I need one upright that serves three corners of a battery cabinet's frame: front left, rear left and rear right. That makes 1,500 a year.

Heights count from its foot. A lifting block, 40 mm square, sits on its head at 2,137 mm. The 3.0 t cabinet hangs on four even slings, 7.4 kN each.

Skin panels close on the outer faces; in front it is the door, whose four latch hooks pull forward with up to 3 kN each. The panels' M6 screws sit 13 mm from the outer corner at 143, 613, 1,083, 1,553 and 2,023 mm, and reach 5 mm in. The rear covers need one more at 408 mm. Rails, and pack shelves every 305 mm, meet the inner faces, 40 mm behind the outer ones.

At the front left and rear right, a cable of up to 13.3 mm is tied at 348 mm to the inner face that looks along the depth. The site is outdoors, -20 to +40 °C.

Skin outside and shelves inside set the faces 40 mm apart, so I take 40 x 40 x 3 mm square tube in S235, sawn to 2,137 mm, drilled and tapped. It welds readily to the rails and is coated with the frame.

A latch hook loads it most: even halfway between two shelves and at a screw hole, 3,000 N x 305 mm / 4 / 4,200 mm³ = 54 MPa. Lifting gives 7,400 N / 390 mm² = 19 MPa. The wall is there for the threads: 3 mm holds three pitches of M6.

To serve three corners, both outer faces carry the same six holes, each 13 mm from the shared edge. The holes that a corner doesn't use are stopped with sealer. Two screws at one height aim at the same point inside, but they reach only 5 mm in and never meet.

On one inner face, two 5.5 mm holes 10 mm apart let a cable tie pass in and out of the tube at 348 mm.

CAD program (build123d, mm):

```python
"""Corner post. Tapped alike on its two outer faces, +x and -y, so that it serves three corners; the spare holes are stopped with sealer."""

from build123d import *

HEIGHT = 2300
SKID_H = 110
SOLE_T = 22
FRAME_Z = SKID_H + SOLE_T
TUBE = 40
TUBE_WALL = 3
LIFT_BLOCK_H = 25
ROOF_T = 2
SEAL_GAP = 4
FRAME_TOP = HEIGHT - ROOF_T - SEAL_GAP
SCREW_Z = [275 + 470 * k for k in range(5)]  # panel screws and hinges
POST_HOLE_Z = sorted(SCREW_Z + [540])  # one more for the lower rear cover
SCREW_EDGE = 13
TIE_HOLE = 5.5
TIE_HOLES_APART = 10
POST_TIES = (480, 270)
CUT = Mode.SUBTRACT
ORIGIN = [(0, 0, 0)]
WAYS = {"+X": ((1, 0, 0), (0, 1, 0)), "-X": ((-1, 0, 0), (0, -1, 0)), "+Y": ((0, 1, 0), (-1, 0, 0)),
        "-Y": ((0, -1, 0), (1, 0, 0)), "+Z": ((0, 0, 1), (1, 0, 0)), "-Z": ((0, 0, -1), (1, 0, 0))}


def at(x=0, y=0, z=0, way="+Z", spin=0):
    """A place whose z points along way; on an upright face its y points up."""
    return Location(Plane((x, y, z), x_dir=WAYS[way][1], z_dir=WAYS[way][0])) * Rot(0, 0, spin)


def span(size, middle=0):
    return middle - size / 2, middle + size / 2


def boss(d, length, spots=ORIGIN, way="+Z", mode=Mode.ADD):
    with Locations(*[at(*spot, way) for spot in spots]):
        Cylinder(d / 2, length, align=(Align.CENTER, Align.CENTER, Align.MIN), mode=mode)


def drill(d, depth, spots=ORIGIN, way="+Z"):
    boss(d, depth, spots, way, CUT)


def prism(sketch, axis, ends, mode=Mode.ADD):
    """Extrudes a section along X (drawn in y, z), Y (in x, z) or Z (in x, y)."""
    plane = {"X": Plane.YZ.offset(ends[0]), "Y": Plane.XZ.offset(-ends[1]), "Z": Plane.XY.offset(ends[0])}[axis]
    extrude(plane * sketch, amount=ends[1] - ends[0], dir=plane.z_dir, mode=mode)


def rounded(w, h, r, spots=((0, 0),)):
    with BuildSketch() as shape:
        with Locations(*spots):
            RectangleRounded(w, h, r)
    return shape.sketch


def box_tube(w, h, wall, axis, ends):
    prism(rounded(w, h, 1.5 * wall), axis, ends)
    prism(rounded(w - 2 * wall, h - 2 * wall, 0.5 * wall), axis, ends, CUT)


def tie_holes(spots, across):
    """The middles of the two holes beside every spot."""
    return [tuple(Vector(spot) + Vector(WAYS["+" + across][0]) * side) for spot in spots for side in span(TIE_HOLES_APART)]


offset = TUBE / 2 - SCREW_EDGE
with BuildPart() as post:
    box_tube(TUBE, TUBE, TUBE_WALL, "Z", (0, FRAME_TOP - LIFT_BLOCK_H - FRAME_Z))
    drill(6, TUBE_WALL, [(TUBE / 2, -offset, z - FRAME_Z) for z in POST_HOLE_Z], "-X")
    drill(6, TUBE_WALL, [(offset, -TUBE / 2, z - FRAME_Z) for z in POST_HOLE_Z], "+Y")
    drill(TIE_HOLE, TUBE_WALL, tie_holes([(-TUBE / 2, 0, POST_TIES[0] - FRAME_Z)], "Y"), "+X")

result = post.part
```
